- Insulating body for a shielded row of four RJ45 sockets; 500,000 a year.
- Datum: x from the row's middle, y down from the jack's roof, z forward from its rear. Ports at x ±6.985, ±20.955.
- Plugs: 11.68 x 6.6, centred on y 6.2; latch 6.1 wide, caught at z 18.8, 5.89 behind the plug's front. Pull 75 N, push 22 N.
- Metal shell, slid on from the front: inside x ±29.3, y 0.2–13.1, z 0.2–21.0. Fingers flank each plug at y 4.95–7.25, back to z 16.9. Its underside is open but for a front lip, back to z 18.4, and side tabs, from x ±28.4 outward at z 8.8–13.3.
- Contact holder per port, from the rear: 12.9 wide, y 1.5–12.7; side claws reach 6.38 from port centre at y 4.9–7.3, z 11.1.
- Eight 0.45 wires per port, pitch 1.02: bends push up at y 1.13, z 17.3; tips rest at y 4.83, z 12, and rise 0.8. Tails run straight down to the board; four per port pass the body's floor, at z 3.95 and x -3.175, -0.635, 1.905 and 4.445 from port centre.
- Board: top y 13.5, 1.6 thick, 3.25 holes at x ±26.67, z 10.3; must hold until wave soldered.
- V-0.

Plugs enter from the front and contact holders from the rear, so I mould the body in PBT with 30% glass, V-0, with cores drawing both ways along z. The halves part at z 10.3, through the pegs.

Each port tapers from 12.05 x 6.95 to 11.9 x 6.8 at the stop wall, z 12.7. The latch shoulders end at z 18.8. Their roots, 1.12 x 2.2 each, take 75 N at 15 MPa in shear. The rear core forms them through an opening in the stop wall.

Grooves clear the shell's fingers. Behind them, square catches at z 11.0 hold the claws with 0.1 of play. Roof grooves and a comb, both with 0.6 slots, keep the wires apart; a sill lifts the comb's teeth behind the moving tips.

Rails hold the body off the board. Two split pegs of 3.0 enter it: a thick prong locates, and a thin barbed one overlaps the hole by 0.12 and bears on the board's lower edge.

CAD program (CadQuery, mm):

```python
"""Housing."""

import cadquery as cq
from math import cos, radians, sin, tan

LENGTH, HEIGHT, DEPTH = 59, 13.3, 21.2
PITCH = 13.97
PORTS = [(i - 1.5) * PITCH for i in range(4)]
DIVIDERS = [(i - 1) * PITCH for i in range(3)]
DRAFT = 0.5
SEAT = 13.5
BOARD_Y, PEG_HOLE = SEAT + 1.6, 3.25
PEG_X, PEG_Z, PEG_D, PEG_TIP, PEG_CHAMFER, PEG_SLOT = 26.67, 10.3, 3.0, 16.8, 0.3, (-0.6, 0.5)
PRONG_T, PRONG_R, NOTCH_X = 0.55, 0.3, -2.3  # the barbed prong's thickness and its sunk root
PRONG_W = 1.4  # its thin edges are trimmed off, so that it fills
BARB_ARC, BARB_ROOT = 40, 13.8
BARB_Y, BARB_OVER = (BOARD_Y - 0.1, BOARD_Y + 1.0), (0.02, 0.12)  # the barb's back ramp overlaps the hole, from heel to crest
TAIL_STEP = 1.27
TAIL_HOLE = 0.9
FRONT_ROW = PEG_Z - 6.35
POSITIONS = [(i - 4.5) * TAIL_STEP for i in range(10)]  # the outer two stay empty
T = 0.2
BEND_R = 0.2
RELIEF = 0.3
END = LENGTH / 2
FINGER_Y = 6.1
TAB_Z = (8.8, 13.3)
FACE, REAR, FLOOR, BODY_END = DEPTH - T, 0.3, HEIGHT - T, END - T - 0.1
PORT_W, PORT_H, CEILING, LEAD_IN = 12.05, 6.95, 2.75, 0.15
LATCH_W, LATCH_Y, KEY_W, KEY_Y, KEY_Z = 6.3, 11.1, 4.06, 12.2, 17.5
CATCH_Z = DEPTH - 2.4
STOP_Z = CATCH_Z - 6.1
WALL_Z, PLUG_NOSE_W, PLUG_NOSE_Y = 10.2, 6.6, 6.6
ROOF_Y, RECESS_W, RECESS_Y, GROOVES_Z = 1.0, 10.4, 3.0, (15.6, 18.4)
SLOT_W, FUNNEL_W, FUNNEL_L = 0.6, 0.8, 0.5  # of the comb and the grooves
SILL_H, SILL_Z, TOOTH_H = 0.7, 11.0, 0.8  # a sill behind the contacts' tips carries the comb's thin teeth up past their stroke
BAY_W, BAY_Y = 13.1, 11.9
GROOVE_X, GROOVE_Y = (4.45, 6.53), (FINGER_Y - 1.4, FINGER_Y + 1.4)  # it runs on into the back wall
CHANNEL_Y = (FINGER_Y - 1.3, FINGER_Y + 1.3)
HOOK_X, HOOK_Z, HOOK_RAMP, LEDGE_X, LEDGE_T = 6.05, 11.0, 1.6, 5.4, 0.9
POCKET_X, POCKET_Y, POCKET_Z = (4.1, 6.4), (10.6, 11.8), 19.8
STEP_Y, RIB_W, RIB_Z = 12.7, 0.8, 4.4
RAILS = [(27.7, 28.2, REAR, 17.2), (27.3, 27.7, PEG_Z, 14.0), (28.2, 29.0, REAR, TAB_Z[0] - RELIEF)]  # x from, to; z from, to
SEAM_Z = FRONT_ROW - TAIL_HOLE / 2
WIRE, WIRE_R, POINT, CONTACT_PITCH = 0.45, 0.6, 0.1, 1.02
GROOVES = [(4.5 - i) * CONTACT_PITCH for i in range(10)]  # the outer two stay empty
COMB_X = GROOVES[1:-1]  # contact 1 lies at +x: on the left, seen from the mouth with the latch down
GROOVE_ROOF = ROOF_Y + (GROOVES_Z[0] - REAR) * tan(radians(DRAFT))
NOSE_Y = GROOVE_ROOF + WIRE / 2 + WIRE_R
RISE = 9
HEEL, BEAM, SLOPE = 1.5, 4.3, 26  # the beam leaves the nose parallel to the run, then drops at this slope
TIP_Y = (NOSE_Y + WIRE_R * cos(radians(RISE)) + HEEL * sin(radians(RISE))
         + (BEAM - POINT) * sin(radians(SLOPE)) + WIRE / 2 * cos(radians(SLOPE)))
PLAY = 0.1
BLOCK_Z = 4.8


def band(plane, x0, x1, y0, y1):
    """A rectangle by its edges."""
    return plane.moveTo((x0 + x1) / 2, (y0 + y1) / 2).rect(abs(x1 - x0), abs(y1 - y0))


def across(y):
    """The plane at y on which points are (x, z); it faces the roof."""
    return cq.Workplane("XZ", origin=(0, y, 0))


def drafted(x0, x1, y0, y1, z0, z1, angle=DRAFT):
    """A block that has this section at z0 and narrows by the draft toward z1."""
    block = band(cq.Workplane("XY", origin=(0, 0, z0)), x0, x1, y0, y1).extrude(abs(z1 - z0), taper=angle)
    return block if z1 > z0 else block.mirror("XY", (0, 0, z0))


def make_port_room():
    """What is moulded from the mouth: the plug's cavity, the latch's steps, and grooves for the fingers."""
    steps = [(PORT_W, CEILING + PORT_H, STOP_Z), (LATCH_W, LATCH_Y, CATCH_Z), (KEY_W, KEY_Y, KEY_Z)]
    groove = drafted(*GROOVE_X, *GROOVE_Y, FACE, HOOK_Z)
    room = groove.union(groove.mirror("YZ"))
    for w, y, z in steps:
        room = room.union(drafted(-w / 2, w / 2, CEILING, y, FACE, z))
        room = room.union(drafted(-w / 2 - LEAD_IN, w / 2 + LEAD_IN, CEILING - LEAD_IN, y + LEAD_IN,
                                  FACE, FACE - 2 * LEAD_IN, 45))
    return room


def slots(places, y0, y1, z0, z1):
    """Slots for the contacts, each with a funnel at its rear end."""
    half = [(FUNNEL_W / 2, z0), (SLOT_W / 2, z0 + FUNNEL_L), (SLOT_W / 2, z1)]
    outline = half + [(-x, z) for x, z in half[::-1]]
    row = across(y1)
    for place in places:
        row = row.polyline([(place + x, z) for x, z in outline]).close()
    return row.extrude(y1 - y0)


def make_comb_room():
    """The comb's slots and the room above its teeth. Each tip rests on its slot's floor, and rises before the sill when a plug is in."""
    top, sill = CEILING + PLAY, TIP_Y - SILL_H

    def section(up):
        return cq.Workplane("YZ").polyline([
            (top, WALL_Z), (sill - up + PLAY, WALL_Z), (sill - up, WALL_Z + 2 * PLAY), (sill - up, SILL_Z + up / 3),
            (TIP_Y - up, SILL_Z + up / 3 + SILL_H), (TIP_Y - up, STOP_Z), (top, STOP_Z)]).close()

    return (
        section(0).extrude(RECESS_W / 2, both=True)
        .intersect(slots(COMB_X, top, TIP_Y, WALL_Z, STOP_Z))
        .union(section(TOOTH_H).extrude(COMB_X[0] + FUNNEL_W / 2, both=True))
    )


def make_bay_room():
    """What is moulded from the rear: the carrier's bay, and all that lies behind a catch or a bar."""
    room = drafted(-BAY_W / 2, BAY_W / 2, ROOF_Y, BAY_Y, REAR, WALL_Z)
    room = room.union(drafted(-BAY_W / 2, BAY_W / 2, BAY_Y - 1, HEIGHT, REAR, SEAM_Z))
    # two ledges guide the carrier's arm, and its claw snaps over the hook between them
    catch = (
        across(FINGER_Y)
        .polyline([(HOOK_X, WALL_Z), (BAY_W / 2, WALL_Z - HOOK_RAMP), (BAY_W / 2, WALL_Z)]).close()
        .extrude((CHANNEL_Y[1] - CHANNEL_Y[0] + LEDGE_T) / 2, both=True)
    )
    ledges = [drafted(LEDGE_X, PITCH / 2, y, y + LEDGE_T, WALL_Z, BLOCK_Z)
              for y in (CHANNEL_Y[0] - LEDGE_T, CHANNEL_Y[1])]
    for solid in (*ledges, catch):
        room = room.cut(solid).cut(solid.mirror("YZ"))
    for pocket in (drafted(GROOVE_X[0], HOOK_X, *CHANNEL_Y, WALL_Z, HOOK_Z),
                   drafted(*POCKET_X, *POCKET_Y, WALL_Z, POCKET_Z)):
        room = room.union(pocket).union(pocket.mirror("YZ"))
    # recess for the runs; ribs along its roof and its end make a groove for each nose
    room = room.union(drafted(-RECESS_W / 2, RECESS_W / 2, ROOF_Y, RECESS_Y, REAR, GROOVES_Z[0]))
    room = room.union(slots(GROOVES, GROOVE_ROOF, RECESS_Y, *GROOVES_Z))
    room = room.union(drafted(-GROOVES[0], GROOVES[0], GROOVE_ROOF + TOOTH_H, RECESS_Y,
                              GROOVES_Z[0], GROOVES_Z[1] - SLOT_W))
    # room for the plug's latch and nose, and notches for the front row of tails
    room = room.union(drafted(-PLUG_NOSE_W / 2, PLUG_NOSE_W / 2, PLUG_NOSE_Y, POCKET_Y[1], WALL_Z, CATCH_Z))
    notches = (
        across(HEIGHT)
        .pushPoints([(x, FRONT_ROW) for x in POSITIONS[::2]])
        .rect(TAIL_HOLE, TAIL_HOLE)
        .extrude(HEIGHT - POCKET_Y[1])
    )
    return room.union(notches)


def peg_relief():
    """Frees a peg's inner prong on both sides, down to the level of the rear floor."""
    back = PEG_SLOT[0] - PRONG_T
    depth = PEG_D / 2 + PRONG_R
    notch = (
        band(cq.Workplane("XY"), NOTCH_X, back, STEP_Y, PEG_TIP)
        .extrude(depth, both=True)
        .edges(">X and <Y").fillet(PRONG_R)
    )
    slot = (
        cq.Workplane("XY")
        .center(sum(PEG_SLOT) / 2, PEG_TIP)
        .slot2D(2 * (PEG_TIP - STEP_Y), PEG_SLOT[1] - PEG_SLOT[0], 90)
        .extrude(depth, both=True)
    )
    return notch.union(slot)


def make_peg():
    """A split peg about the y axis. The thick prong locates the jack; the barb on the thin one presses on the lower edge
    of the host board's hole, and keeps the jack seated until it is soldered."""
    r, middle = PEG_D / 2, PEG_SLOT[0] - PRONG_T / 2
    ramp = [(-PEG_HOLE / 2 - over, y) for over, y in zip(BARB_OVER, BARB_Y)]
    peg = (
        cq.Workplane("XY")
        .polyline([(0, STEP_Y), (-r, STEP_Y), (-r, PEG_TIP - PEG_CHAMFER), (PEG_CHAMFER - r, PEG_TIP), (0, PEG_TIP)])
        .close()
        .revolve(360, (0, 0), (0, 1))
        .cut(peg_relief())
    )
    # the thin prong narrows to a blade, which carries the barb
    flank = (
        cq.Workplane("YZ")
        .polyline([(STEP_Y, r), (FLOOR + PRONG_R, PRONG_W / 2), (PEG_TIP, PRONG_W / 2), (PEG_TIP, r)])
        .close()
        .extrude(-r)
        .edges("|X")
        .edges(cq.selectors.NearestToPointSelector((-r / 2, FLOOR + PRONG_R, PRONG_W / 2)))
        .fillet(PEG_D / 2)
    )
    barb = (
        cq.Workplane("XY")
        .polyline([(middle, BARB_ROOT), *ramp, (PEG_CHAMFER - r, PEG_TIP), (middle, PEG_TIP)])
        .close()
        .revolve(BARB_ARC, (0, 0), (0, 1))
        .rotate((0, 0, 0), (0, 1, 0), -BARB_ARC / 2)
    )
    return peg.cut(flank).cut(flank.mirror("XY")).union(barb)


waist = cq.Sketch().rect(2 * BODY_END, FLOOR - T).vertices().chamfer(BEND_R)
middle_plane = cq.Workplane("XY", origin=(0, (T + FLOOR) / 2, PEG_Z))
front = middle_plane.placeSketch(waist).extrude(FACE - PEG_Z, taper=DRAFT)
rear = middle_plane.placeSketch(waist).extrude(PEG_Z - REAR, taper=DRAFT).mirror("XY", (0, 0, PEG_Z))
housing = front.union(rear).faces(">Z").edges().chamfer(BEND_R / 2)

# underside: a relief round the tails, stand-off rails and ribs, pegs
housing = housing.cut(band(across(SEAT), -RAILS[0][0], RAILS[0][0], REAR, PEG_Z).extrude(SEAT - STEP_Y))
for rail in RAILS:
    bar = band(across(SEAT), *rail).extrude(SEAT - STEP_Y)
    housing = housing.union(bar).union(bar.mirror("YZ"))
for x in DIVIDERS:
    housing = housing.union(band(across(SEAT), x - RIB_W / 2, x + RIB_W / 2, REAR, RIB_Z).extrude(SEAT - STEP_Y))
relief = peg_relief().translate((PEG_X, 0, PEG_Z))
housing = housing.cut(relief).cut(relief.mirror("YZ"))
peg = make_peg().translate((PEG_X, 0, PEG_Z))
housing = housing.union(peg).union(peg.mirror("YZ"))

for room in make_port_room(), make_comb_room(), make_bay_room():
    for x in PORTS:
        housing = housing.cut(room.translate((x, 0, 0)))

result = housing
```
